In the middle of a mobile robot, one part has to carry two circuit boards and the camera that reads labels on the floor.

Datum: the floor under the robot's centre, x forward, y left.

- Supports: two ledges with their tops at z 215, from x ±82 outward, between y 19 and 122 and again between -19 and -122. M4 threads at (±90, ±100).
- Camera: 62 mm square, 180 g, hung with its top face at z 160; M4 threads at (±24, ±24).
- Boards above it: 120 x 90 mm centred at y 68, and 120 x 100 mm centred at y -62. Each has six M3 holes, at x 0 and ±55, 5 mm in from its y edges. They need 6 mm of air beneath.
- Two leads of up to 5 mm pass through at (±61, 0).
- Below, motors reach up to z 133 and a regulator to z 157.

The robot brakes at 2 m/s². Dry indoor air. 300 a year.

The camera's height sets the floor of the tray at z 160, while the ledges are at 215. A folded hat section bridges that 55 mm in one piece. Its upright sides also stiffen the floor that the camera hangs from.

I use 2 mm 5052-H32, laser-cut and folded to a 2 mm inside radius. The load is only the boards and a small camera, and this alloy folds well and needs no coating indoors.

The trough is 160 mm wide outside, so it drops between the ledges with 2 mm a side. At 244 mm long it covers both boards. Its lips reach out to x ±96 and take four M4 screws through 5.5 mm holes, which leave play for setting the camera over the centre.

Twelve 4.2 mm holes take pressed-in standoffs for the boards. The two lead holes are 14 mm, to hold rubber grommets.

The model, in FreeCAD:

```python
"""Board tray."""

import math

import FreeCAD as App
import Part
from FreeCAD import Vector

BOTH = (1, -1)
CLEAR = {3: 3.4, 4: 4.5, 5: 5.5, 6: 6.6, 8: 9}  # clearance holes, ISO 273 medium
WALL_TOP = 215
WALL_LEDGE_HALF = 122
TRAY_T, TRAY_Z, TRAY_HALF_X, TRAY_LIP_X, TRAY_PORT_X, TRAY_PORT_D = 2, 160, 80, 96, 61, 14
TRAY_SCREWS = [(a * 90, b * 100) for a in BOTH for b in BOTH]
STANDOFF_D = 4.2
BOARD_INSET = 5
POWER_BOARD = (120, 90)
POWER_Y = 68
CONTROL_BOARD, CONTROL_Y = (120, 100), -62
CAMERA_SCREWS = [(a * 24, b * 24) for a in BOTH for b in BOTH]


def drill(points, d, depth):
    """Holes that start at the points and run up."""
    return [Part.makeCylinder(d / 2, depth, Vector(*p)) for p in points]


def level(points, z):
    return [(x, y, z) for x, y in points]


def rounded(corners):
    """The face inside a closed outline of (point, radius) corners; radius 0 keeps a corner sharp."""
    starts, ends, arcs = [], [], []
    for k, (p, radius) in enumerate(corners):
        if not radius:
            starts.append(p)
            ends.append(p)
            arcs.append(None)
            continue
        before = (corners[k - 1][0] - p).normalize()
        after = (corners[(k + 1) % len(corners)][0] - p).normalize()
        half = before.getAngle(after) / 2
        reach = radius / math.tan(half)
        middle = p + (before + after).normalize() * (radius / math.sin(half) - radius)
        starts.append(p + before * reach)
        ends.append(p + after * reach)
        arcs.append(Part.Arc(starts[-1], middle, ends[-1]).toShape())
    edges = []
    for k, arc in enumerate(arcs):
        if arc:
            edges.append(arc)
        edges.append(Part.LineSegment(ends[k], starts[(k + 1) % len(corners)]).toShape())
    return Part.Face(Part.Wire(edges))


def folded(line, t, r):
    """The section of a bent sheet: one face follows line, the metal lies on its left, r is the inside radius of each bend."""
    normal = Vector(0, -1, 0)
    points = [Vector(x, 0, z) for x, z in line]
    lefts = [normal.cross(b - a).normalize() for a, b in zip(points, points[1:])]
    others = [p + (a + b) * (t / (1 + a.dot(b))) for p, a, b in zip(points, [lefts[0], *lefts], [*lefts, lefts[-1]])]
    near, far = [0], [0]
    for a, b in zip(lefts, lefts[1:]):
        outside = a.cross(b).dot(normal) > 0
        near.append(r + t if outside else r)
        far.append(r if outside else r + t)
    near.append(0)
    far.append(0)
    return rounded([*zip(points, near), *reversed(list(zip(others, far)))])


def board_holes(size):
    return [(a * (size[0] / 2 - BOARD_INSET), b * (size[1] / 2 - BOARD_INSET)) for a in (-1, 0, 1) for b in BOTH]


BOARD_SCREWS = [(x, y + at) for size, at in ((POWER_BOARD, POWER_Y), (CONTROL_BOARD, CONTROL_Y)) for x, y in board_holes(size)]

lip = WALL_TOP
line = [(-TRAY_LIP_X, lip), (-TRAY_HALF_X, lip), (-TRAY_HALF_X, TRAY_Z), (TRAY_HALF_X, TRAY_Z), (TRAY_HALF_X, lip), (TRAY_LIP_X, lip)]
section = folded(line, TRAY_T, TRAY_T)
section.translate(Vector(0, -WALL_LEDGE_HALF, 0))
tray = section.extrude(Vector(0, 2 * WALL_LEDGE_HALF, 0))

holes = drill(level(TRAY_SCREWS, lip), CLEAR[5], TRAY_T)
holes += drill(level(CAMERA_SCREWS, TRAY_Z), CLEAR[4], TRAY_T)
holes += drill([(a * TRAY_PORT_X, 0, TRAY_Z) for a in BOTH], TRAY_PORT_D, TRAY_T)
holes += drill(level(BOARD_SCREWS, TRAY_Z), STANDOFF_D, TRAY_T)

result = tray.cut(holes)
Part.show(result)
```
